- Screws onto the outlet of a drone's pesticide tank, holds its filter and connects the pump's hose.
- Datum: the outlet's lip, facing down; z up.
- Outlet thread: 42.4 mm crest, 40 mm root, 4 mm pitch, two turns beginning 4 mm above the lip. A flange begins 14.2 mm above it.
- Flat rubber seal: 42 mm outside, 30 mm bore, 2 mm thick, to be squeezed to 1.7 mm.
- Filter flange under the seal: 35 mm across, 1.5 mm thick, with two flats 32 mm apart. It must not turn.
- Hose: 12 mm outside, 8 mm bore, leading straight down.
- Stubble clearance allows 45 mm below the lip.
- Removed by gloved hand for daily cleaning.
- The presses cannot unscrew a threaded core.
- 3,000 a year.

PP stands up to pesticides and moulds well. The cap and the hose barb come out of the mould in one piece. The inner thread and the seal's groove are cut on a lathe afterwards, since the press has no way to unscrew a core.

The skirt is 47.6 mm across, and its top stays 0.4 mm short of the outlet's flange. The seal therefore closes before the skirt can touch. Eight ribs give a gloved hand its hold.

Under the seal a 1.5 mm deep recess with two flats keys the filter. The seal presses on the filter's rim, so tightening the cover fixes both.

The barb's crest is 9.4 mm and stretches the 8 mm hose by 1.4 mm. Its bore narrows to 5.8 mm at the tip. The tip ends 25 mm below the outlet's lip, inside the 45 mm allowed, but a plain hose cannot turn in the 20 mm left. Bent to a radius of 40 mm, about the least that a 12 x 8 hose takes, it hangs 40 + 6 = 46 mm below the tip, 26 mm too low. The hose's designer is therefore asked to begin the hose with a moulded rubber elbow, 12 mm outside and 8 mm in bore, with a radius of 12 mm on its centre line. Its straight leg of 15 mm goes over the barb, 7.5 mm past the crest, and the bend begins at the tip. It reaches 12 + 6 = 18 mm below the tip, which is 43 mm below the lip.

The barb turns with the cover, which takes more than two turns to come off and would wind up the hose. The same designer is therefore asked for a quick coupling at the elbow's other end, near the pump, with a bore of at least 5.8 mm like the barb's. It is parted before the cover is unscrewed, and the elbow then turns with the cover. The elbow leaves the bend with its axis 25 + 12 = 37 mm below the lip, which leaves 8 mm under the axis. A coupling 28 mm across needs 14 mm, so the elbow's long leg has to rise by at least 6 mm on its way there.

The part in CadQuery (millimetres):

```python
"""Outlet cover. Screws onto the outlet and carries the barb for a 12 x 8 hose; the seal lies on z = 0."""

import math
import cadquery as cq

DRAFT = 1  # moulded walls
FIT = 0.15  # play of the filter in its recess, on each side
LEAD = 0.6  # lead-in chamfers
DRAIN_THREAD = dict(root=40, crest=42.4, pitch=4, land=0.8, play=0.2)  # coarse, right-handed, with flanks of 60 degrees
DRAIN_START = 4
OUTLET_SEAL = (42, 30)
SEAL_PLAY = 0.2  # the grooves that keep them are so much wider, and so far off the seats
FILTER_D = 35
FILTER_FLATS = 32
FILTER_T = 1.5
OUTLET_H, BARB_L = 15.5, 23.5  # the hose's elbow bends from the barb's tip, and reaches 18 lower
FLAT_SEAL_T, FLAT_SEAL_GAP = 2, 1.7  # 55 Shore A
OUTLET_RUNOUT = FLAT_SEAL_GAP + DRAIN_START - DRAIN_THREAD["pitch"] / 4


def tan(angle):
    return math.tan(math.radians(angle))


def turned(profile):
    """A profile of (radius, height), revolved about the z axis."""
    return cq.Workplane("XZ").polyline(profile).close().revolve(360, (0, 0, 0), (0, 1, 0))


def peg(d, z0, z1, draft=0):
    """A round boss or core pin of diameter d at z0, narrowing toward z1."""
    return turned([(0, z0), (d / 2, z0), (d / 2 - abs(z1 - z0) * tan(draft), z1), (0, z1)])


def coils(thread, start, turns, groove=False):
    """The ridge of a thread, which runs up from +x at the height start, or the groove that takes it."""
    play = thread["play"] if groove else 0
    foot, crest, land = thread["root"] / 2 - 0.3, thread["crest"] / 2 + play, thread["land"] / 2 + play / 2
    base = land + (crest - foot) * tan(30)
    helix = cq.Wire.makeHelix(thread["pitch"], thread["pitch"], foot)
    coil = (
        cq.Workplane("XZ")
        .polyline([(foot, -base), (crest, -land), (crest, land), (foot, base)])
        .close()
        .sweep(cq.Workplane(obj=helix), isFrenet=True)
    )
    return [coil.translate((0, 0, start + k * thread["pitch"])) for k in range(turns)]


def seal_groove(seal, thickness):
    return peg(seal[0] + SEAL_PLAY, SEAL_PLAY, thickness + SEAL_PLAY)


threaded = True

bore, recess, height, sole = DRAIN_THREAD["root"] / 2 + DRAIN_THREAD["play"], FILTER_D / 2 + FIT, OUTLET_H, -FILTER_T - 2.5
cover = turned([(3.2, -0.5), (recess + 0.2, -0.5), (recess + 0.3, 0), (bore, 0), (bore + 0.15, height - LEAD), (bore + 0.7, height), (bore + 3.6, height),
                (bore + 3.3, -1.5), (bore + 0.3, sole), (5.2, sole), (4.5, 8 - BARB_L), (4.7, 7.5 - BARB_L), (4, -BARB_L), (2.9, -BARB_L)])

filter_seat = (
    cq.Workplane("XY")
    .circle(recess)
    .extrude(-FILTER_T)
    .intersect(cq.Workplane("XY").rect(2 * FILTER_D, FILTER_FLATS + 2 * FIT).extrude(-FILTER_T))
)
cover = cover.cut(filter_seat)

if threaded:  # cut after moulding
    for groove in [*coils(DRAIN_THREAD, OUTLET_RUNOUT, 4, groove=True), seal_groove(OUTLET_SEAL, FLAT_SEAL_T)]:
        cover = cover.cut(groove)

grip = peg(3.6, height, -1, DRAFT).translate((bore + 3.4, 0, 0))
for k in range(8):
    cover = cover.union(grip.rotate((0, 0, 0), (0, 0, 1), k * 45))

result = cover
```
